This is the surface that meets the shelf. Robots drive under it, raise the deck and carry up to 1,250 kg. The shelf's underside is a flat, stiff steel frame, so nothing may stand above the top face. 300 a year.

Origin at the deck's middle, x along the robot. The carriage below has two beams along x at y = ±190, two cross plates at x = ±30, and four pads centred at (±510, ±190), all level. Each pad has five M6 threads with 8 mm countersunk mouths. From the pad's centre, with x counted outward, they are at (-27, 0), (-8, ±34) and (22, ±20).

When lowered, the deck drops into an opening of 1,180 x 716 mm with 16 mm corner radii, and must not touch it. A 3 mm sheet wall hangs from the deck's rim to keep dirt out of the lift. People reach over the edge, so it mustn't cut.

The shelf's frame is stiff and bears over the beams and pads, so the deck is a skin that passes load straight down. I use 3 mm S355, laser-cut to 1,174 x 710 mm with 14 mm corners. That leaves 3 mm all round in the opening. Small or soft loads between the beams would dent it, and it isn't meant for them.

Twenty M6 countersunk screws hold it. Their heads are 3.7 mm high, more than the sheet, so the cone passes on into the pads' countersunk mouths. The sink is 13.4 mm wide to bring the heads flush, and the hole below is 9.2 mm, which lets the cone through.

The rim wall is welded on underneath and stiffens the free edge. After that the top edge is rounded to 2 mm and the whole is powder coated.

The model, in FreeCAD:

```python
"""Deck."""

import FreeCAD as App
import Part
from FreeCAD import Vector

DECK_X = 587
DECK_Y = 355
DECK_R = 14
LIFT_T = 3
EDGE_R = 2
LIFT_PAD_X, LIFT_PAD_Y, DECK_HOLES = 510, 190, ((-27, 0), (-8, 34), (-8, -34), (22, 20), (22, -20))
CORNERS = ((-1, -1), (1, 1), (1, -1), (-1, 1))  # signs of x and y for the four pads
DECK_SCREWS = [(a * (LIFT_PAD_X + x), b * LIFT_PAD_Y + y) for a, b in CORNERS for x, y in DECK_HOLES]
SCREW_R = 4.6
SINK_R = 6.72  # 90 degree countersink, as deep to its tip as its radius

deck = Part.makeBox(2 * DECK_X, 2 * DECK_Y, LIFT_T, Vector(-DECK_X, -DECK_Y, -LIFT_T))
deck = deck.makeFillet(DECK_R, [e for e in deck.Edges if abs(e.CenterOfMass.z + LIFT_T / 2) < 0.01])
deck = deck.makeFillet(EDGE_R, [e for e in deck.Edges if e.CenterOfMass.z > -0.01])

holes = []
for x, y in DECK_SCREWS:
    holes.append(Part.makeCylinder(SCREW_R, 2 * LIFT_T, Vector(x, y, -2 * LIFT_T)))
    holes.append(Part.makeCone(0, SINK_R, SINK_R, Vector(x, y, -SINK_R)))
deck = deck.cut(holes)

result = deck
Part.show(result)
```
